Punched sheets are threaded onto two of these in an office file, and a wire hook closes onto the top of each. Take the datum at the centre of a 4.1 mm hole, on the upper face of a 1 mm steel plate with 2 mm of free depth beneath it. The shut hook is 4 mm wire. It comes down at 40 degrees from the vertical and ends 60.6 mm above the datum, 3.3 mm toward the arch, in a 45 degree cone 1.4 mm long that presses with 10 N. Sheets with 6 mm holes must slide over the joint and down to the plate. A clamping bar with 0.3 mm of clearance on the arch side must slide level up to 55 mm. The paper's share is 12.5 N sideways, centred 25 mm up. The yearly number is 4,000,000.

The post continues the hook, so it is 4 mm as well, in C10C steel that can be headed, staked and bent. The paper's load gives 12.5 x 25 / 6.3 mm3 = 50 MPa at the root.

It is cold headed straight, nickel plated, staked in the plate and only then leaned over, so the tip's direction doesn't depend on how the post was turned. The straight part ends 53 mm above the plate. The bar's clearance carries it 2.2 mm into the 10 mm bend, which makes 55 mm.

A cup in the tip, 3.4 mm wide and 1.4 mm deep, takes 1 mm of the hook's cone and lines up the two wires.

At the foot a 6 mm shoulder sets the height. It tapers to the wire, so that holes ride down over it. The staked head below is 1.2 mm thick and stays 0.8 mm inside the free depth.

The model, in CadQuery:

```python
"""Post. Headed straight, with its shoulder and cup; staked in the base, and then leaned over in line with its hook.

The brief's datum, the hole's centre on the plate's upper face, is at (0, 50, 3) here. Z runs up, and the arch lies toward -Y.
"""

from math import cos, radians, sin, tan
import cadquery as cq

WIRE = 4
ARCH_H, HOOK_R, CROWN_L, FORE_R = 79, 19, 2, 31
SPAN = 50
POST_R = 10
TIP_LEAN = 40
TIP_L = 3
POINT, CUP_D, TIP_PLAY = 1.4, 3.4, 0.1  # each hook's point enters a cup in its post
COLLAR_D, COLLAR_H, COLLAR_LAND = 6, 1.2, 0.3  # the post's shoulder tapers, so that the sheets' holes ride down on it
PLATE = 1
RIB_H = 2
RIB_TOP = PLATE + RIB_H
TIP_WAY = cq.Vector(0, -sin(radians(TIP_LEAN)), cos(radians(TIP_LEAN)))
FORE_TANGENT = FORE_R * tan(radians(45 - TIP_LEAN / 2))
FORE = cq.Vector(0, HOOK_R + CROWN_L + FORE_TANGENT, ARCH_H - WIRE / 2)
HOOK_TIP = FORE - TIP_WAY * (FORE_TANGENT + TIP_L)
POST_BEND = FORE + TIP_WAY * ((SPAN - FORE.y) / TIP_WAY.y)
POST_TIP = HOOK_TIP + TIP_WAY * (POINT - (WIRE - CUP_D) / 2 - TIP_PLAY)
POST_TANGENT = POST_R * tan(radians(TIP_LEAN / 2))
BEND_END = POST_BEND + TIP_WAY * POST_TANGENT

path = (
    cq.Workplane("YZ")
    .moveTo(SPAN, RIB_H)
    .lineTo(SPAN, POST_BEND.z - POST_TANGENT)
    .tangentArcPoint((BEND_END.y, BEND_END.z), relative=False)
    .lineTo(POST_TIP.y, POST_TIP.z)
)
post = cq.Workplane("XY", origin=(0, SPAN, RIB_H)).circle(WIRE / 2).sweep(path)

cup = cq.Solid.makeCone(CUP_D / 2, CUP_D / 2 - POINT, POINT, pnt=POST_TIP, dir=TIP_WAY * -1)

collar = (
    cq.Workplane("XZ", origin=(0, SPAN, RIB_TOP))
    .polyline([
        (0, 0),
        (COLLAR_D / 2, 0),
        (COLLAR_D / 2, COLLAR_LAND),
        (WIRE / 2, COLLAR_H),
        (0, COLLAR_H),
    ])
    .close()
    .revolve(360, (0, 0, 0), (0, 1, 0))
)

# staked head
head = cq.Workplane("XY", origin=(0, SPAN, RIB_H - COLLAR_H)).circle(COLLAR_D / 2).extrude(COLLAR_H)

result = post.cut(cq.Workplane(obj=cup)).union(collar).union(head)
```
